A robot's mop pad has a looped back and must come off for washing. Eight fasteners on a flat plate hold it. One shape should serve all eight places, so the yearly need is 1,600,000.

- Four lie in line along the plate's straight front edge, 245 mm long, with 33 mm of free depth behind it. This edge leads, so it must not peel.
- Two lie at 45° on the plate's wings and two on the lobes at its rear, each in an area of at least 60 x 16 mm. These areas are free, but for a hollow peg's open end, 4.8 mm across, on each wing.
- The plate's underside is 5 mm above the floor. The pad's cloth is 5 mm thick, and the binding round its edge reaches 0.5 mm lower. The fastener should bring the pad's squeeze against the floor to between 1 and 2 mm.
- Wiping drags the pad with up to 5 N in all.
- Always damp; peeled off by hand after each use.

Four equal pieces have to cover a 245 mm edge, so each is 58 mm long. That makes 232 mm, with small gaps between them and at the ends, and leaves no long stretch of the leading edge loose. The same length fits the wings and lobes. On each wing the tape bridges the peg's hollow, which takes only about 2% of its glued area.

The width is 14 mm. The front row alone then has 4 x 58 x 14 = 3,250 mm² of hooks, so 5 N of drag is only 0.0015 MPa of shear.

Thickness matters too. At 1 mm, the pad has 4 mm left above the floor. Its binding is squeezed by 1.5 mm, but its cloth by only 1 mm, which is just in the range, with nothing to spare for a thinner cloth.

Hook fabric with an adhesive back is bought as a roll and cut with a steel-rule die. Corners of 2 mm radius don't lift as easily as square ones when the pad is peeled off.

The part in CadQuery (millimetres):

```python
"""Hook tape."""

import cadquery as cq

HOOK_TAPE = (58, 14, 1)

result = (
    cq.Workplane("XY")
    .box(*HOOK_TAPE, centered=(True, True, False))
    .edges("|Z")
    .fillet(2)
)
```
